- Holds the root of one removable rotor arm in a drone's hub; 360 a year.
- Datum: the block's centre, on the arm axis. Measure "along" on that axis and "across" level with the hub.
- The arm's socket is a 38 mm aluminium tube with a 4.1 mm hole in its top at the datum.
- Hub plates lie 23 mm above and 23 mm below the axis. Each has 4.3 mm holes at 10.5 mm either way along and 22.5 mm either way across. The upper one also has a 4.5 mm hole over the datum.
- Room: 19 mm each way along, 29 mm each way across, where nuts stand under the upper plate.
- Load: 107 N m lifting the arm, and the tube must neither turn nor slide.
- The tube has to be replaceable. Dry, inside a warm body.

The tube must be gripped hard yet come out again, so the block is a slit clamp. It is milled from 6061, as bore, slit and cross holes suit one small solid piece.

The bore is 38.1 mm. A 1.5 mm slit opens one side; on the other a scooped waist leaves about 2 mm of metal as the hinge. Two M4 screws from above pass clear holes over the slit and thread into the lower half, so they close the clamp and hold the upper plate too. On the hinge side, blind M4 threads take screws from both plates. A central M4 thread takes the screw that pins the tube, so turning doesn't depend on friction alone.

The block is 46 mm high to fill the gap between the plates, which turns 107 N m into 107 / 0.046 = 2.3 kN in each. At 34 mm long and 53 mm wide it stays inside the room.

The model, in OpenSCAD:

```openscad
// Socket block. A slit clamp: the waist is its hinge. The bore lies along Z; Y points up in the craft.

$fn = 96;
eps = 0.01;

PITCH = 0.7;  // M4
BLOCK_L = 34;
BLOCK_W = 53;
BLOCK_H = 46;
BLOCK_WAIST = 42;
BLOCK_SLIT = 1.5;
// the screws bear in close holes
BLOCK_SCREWS = [10.5, 22.5];
BLOCK_HOLE = 4.3;
BLOCK_BORE = 38.1;
BLOCK_TAP = 7.5;
// from above; the second pair draws the slit shut
PLAIN_SCREWS = [for (s = [1, -1]) [s * BLOCK_SCREWS[0], -BLOCK_SCREWS[1]]];
PINCH_SCREWS = [for (s = [1, -1]) [s * BLOCK_SCREWS[0], BLOCK_SCREWS[1]]];
BORE_CHAMFER = 0.5;

// A hole along Y: way is 1 for up, -1 for down.
module drill(at, way, d, depth) {
    translate(at)
        rotate([-90 * way, 0, 0])
            translate([0, 0, -eps])
                cylinder(d = d, h = depth + eps);
}

// A blind metric thread, and its core hole three pitches deeper.
module tapped(at, way, d, depth) {
    drill(at, way, d, depth);
    drill(at, way, d - PITCH, depth + 3 * PITCH);
}

module block_outline() {
    difference() {
        offset(r = 1.5)
            square([BLOCK_W - 3, BLOCK_H - 3], center = true);
        translate([-BLOCK_WAIST / 2 - 12, 0])
            circle(d = 24);
    }
}

module bore() {
    cylinder(d = BLOCK_BORE, h = BLOCK_L + 2 * eps, center = true);
    translate([0, 0, BLOCK_L / 2 - BORE_CHAMFER - eps])
        cylinder(r1 = BLOCK_BORE / 2 - eps,
                 r2 = BLOCK_BORE / 2 + BORE_CHAMFER + eps,
                 h = BORE_CHAMFER + 2 * eps);
}

difference() {
    linear_extrude(BLOCK_L, center = true)
        block_outline();

    bore();

    translate([0, -BLOCK_SLIT / 2, -BLOCK_L / 2 - eps])
        cube([BLOCK_W, BLOCK_SLIT, BLOCK_L + 2 * eps]);

    for (side = [1, -1]) {
        for (p = PLAIN_SCREWS)
            tapped([p[1], side * BLOCK_H / 2, p[0]], -side, 4, BLOCK_TAP);
        // clear above the slit, tapped right through below it
        for (p = PINCH_SCREWS)
            drill([p[1], 0, p[0]], side, side > 0 ? BLOCK_HOLE : 4, BLOCK_H);
    }

    // thread for the screw that pins the socket
    drill([0, 0, 0], 1, 4, BLOCK_H);
}
```
